- Closes on a vise's clamping screw to feed it, and swings clear so that the screw slides.
- Datum: screw axis with the nut in mesh, seen from the handle, x right, y up.
- Screw: 7/8-4 stub Acme, right hand, crest 22.2 mm, core 17.9 mm.
- Carrier: a window 36.25 mm long; 4 mm pin at (−11.5, 9.6). Flat stops at x 8 (in mesh) and x −5 (out). The nut swings 12° about the pin.
- A flat housing wall at x −19.5 pushes the nut into mesh as the carrier turns clockwise through 40°, then backs it.
- When out, a fixed screw point at x −17.8, flat and 5.5 mm across, its centre 9 mm above the axis, meets the nut above the pin.
- Free teeth must clear the crests by 0.5 mm.
- Load: 5 kN along the screw, toward the handle.
- Hand greased; 3,000 a year.

The nut slides on steel under 5 kN with little grease, so it is phosphor bronze: a sand-cast blank, milled to outline and threaded on the lathe.

It is 36 mm long, which leaves 0.25 mm of end play in the window. The back has a 5 mm cam radius that rides up the wall. Below it a flat lands on the wall, which takes the thread's torque and backs the nut against the spreading force. Flats at heel and tail meet the carrier's stops, and another flat above the pin meets the screw point.

A 23.5 mm circle is cut round the place where the screw lies when the nut is out, so the teeth clear the crests by 0.64 mm.

The thread grooves are 3.2 mm wide at the bottom. That leaves about 0.7 mm beside the screw's ridge, so the teeth can drop in while the screw turns. Both thread ends are countersunk to 24 mm, which removes the thin first threads.

CAD program (FreeCAD, mm):

```python
"""Half nut."""

from math import cos, radians, sin, tan

import FreeCAD as App
import Part
from FreeCAD import Vector

EDGE_R = 1
SLOT_W = 39
POCKET_L = 50
POCKET_Y = 43
GAP = 49.5
FIXED_FACE_Y = 274
PLATE_T = 10
SCREW_D = 22.225
PITCH = 6.35
FLANK = 14.5
SOCKET_FLOOR = 3.5
THRUST_PAD_T = 1.5
YOKE_SWING, NUT_SWING, END_PLAY = 40, 12, 0.25
CHEEK_T = 5.5
OPEN_STOP_X = -5
SHUT_STOP_X = 8
PIVOT_AT = 15
PIVOT_R = 3.25
PIN_HOLE_D = 4.1
NUT_L, NUT_R, NUT_BORE_D, NUT_ROOT_D, NUT_GROOVE_W, NUT_MOUTH_D, CLEAR_D = 36, 17, 18.3, 22.8, 3.2, 24, 23.5  # grooves wider than standard, to drop into mesh
CAM_Y, CAM_R, BACK_LOW_Y = -1, 5, -15
TAIL_AT, TAIL_FLAT, TAIL_STOP_Y = 17.8, (4, 8), 17  # the tail's flat, from the axis and along the wall with the nut out
POCKET_ENDS = (POCKET_Y - POCKET_L / 2, POCKET_Y + POCKET_L / 2)
JAW_Y = FIXED_FACE_Y - GAP - PLATE_T
TIP_Y = JAW_Y - SOCKET_FLOOR - THRUST_PAD_T
WINDOW_L = NUT_L + END_PLAY
YOKE_FRONT = WINDOW_L / 2 + CHEEK_T
UNIT_Y = POCKET_ENDS[0] + END_PLAY / 2 + YOKE_FRONT
PIVOT = (-PIVOT_AT * cos(radians(YOKE_SWING)), PIVOT_AT * sin(radians(YOKE_SWING)))  # level with the screw when the nut is out
NUT_PHASE = (UNIT_Y + NUT_L / 2 - TIP_Y + PITCH / 2) % PITCH


def turned(point, angle, about=(0, 0)):
    centre = Vector(*about, 0)
    p = centre + App.Rotation(Vector(0, 0, 1), angle).multVec(Vector(*point, 0) - centre)
    return p.x, p.y


def corners(solid, *points):
    """The upright edges of the nut's blank at these points."""
    return [min(solid.Edges, key=lambda e: e.CenterOfMass.distanceToPoint(Vector(*p, NUT_L / 2))) for p in points]


def groove_width(width, depth):
    return width + 2 * depth * tan(radians(FLANK))


def thread_turn(*steps):
    """One turn of a groove, from its (diameter, width) at the bottom and at each step up its flanks."""
    flank = [(d / 2, width / 2) for d, width in steps]
    points = [Vector(r, 0, -z) for r, z in flank] + [Vector(r, 0, z) for r, z in flank[::-1]]
    profile = Part.makePolygon(points + points[:1])
    helix = Part.Wire(Part.makeHelix(PITCH, PITCH, SCREW_D / 2))
    return helix.makePipeShell([profile], True, True)


def with_nut_out(x, y):
    """The point of the nut that lies at (x, y) of the yoke when the nut has swung out of mesh."""
    return turned((x, y), NUT_SWING, PIVOT)


def nut_blank():
    """The half nut before its thread. The cam rides up the pocket's wall and the flat back below it lands there; the tail
    over the pivot meets the side screw; tail and heel meet the yoke's two stops."""
    cam, low = (-SLOT_W / 2, CAM_Y), (-SLOT_W / 2, BACK_LOW_Y)
    tail = [with_nut_out(*turned(p, -YOKE_SWING)) for p in ((-TAIL_AT, TAIL_FLAT[1]), (-TAIL_AT, TAIL_FLAT[0]), (-PIVOT_AT - PIVOT_R, 0))]
    half = Part.makeCylinder(NUT_R, NUT_L).common(
        Part.makeBox(2 * NUT_R, 2 * NUT_R, NUT_L, Vector(SHUT_STOP_X - 2 * NUT_R, -2 * NUT_R, 0)))
    outline = [low, (0, -NUT_R), with_nut_out(OPEN_STOP_X, 0), with_nut_out(OPEN_STOP_X, TAIL_STOP_Y), *tail, cam, low]
    back = Part.Face(Part.makePolygon([Vector(*p, 0) for p in outline])).extrude(Vector(0, 0, NUT_L))
    blank = half.fuse(back).removeSplitter()
    blank = blank.makeFillet(CAM_R, corners(blank, cam))
    blank = blank.makeFillet(EDGE_R, corners(blank, low))
    return blank.cut(Part.makeCylinder(CLEAR_D / 2, NUT_L, Vector(*with_nut_out(0, 0), 0)))


depth = (NUT_ROOT_D - NUT_BORE_D) / 2 + 0.25
nut, turn = nut_blank(), thread_turn((NUT_ROOT_D, NUT_GROOVE_W), (NUT_ROOT_D - 2 * depth, groove_width(NUT_GROOVE_W, depth)))
nut = nut.cut(Part.makeCylinder(NUT_BORE_D / 2, NUT_L))
for z, direction in ((NUT_L, -1), (0, 1)):
    nut = nut.cut(Part.makeCone(NUT_MOUTH_D / 2, 0, NUT_MOUTH_D / 2, Vector(0, 0, z), Vector(0, 0, direction)))
for k in range(-2, int(NUT_L / PITCH) + 1):
    nut = nut.cut(turn.translated(Vector(0, 0, NUT_PHASE + k * PITCH)))
nut = nut.cut(Part.makeCylinder(PIN_HOLE_D / 2, NUT_L, Vector(*PIVOT, 0)))

result = nut
Part.show(result)
```
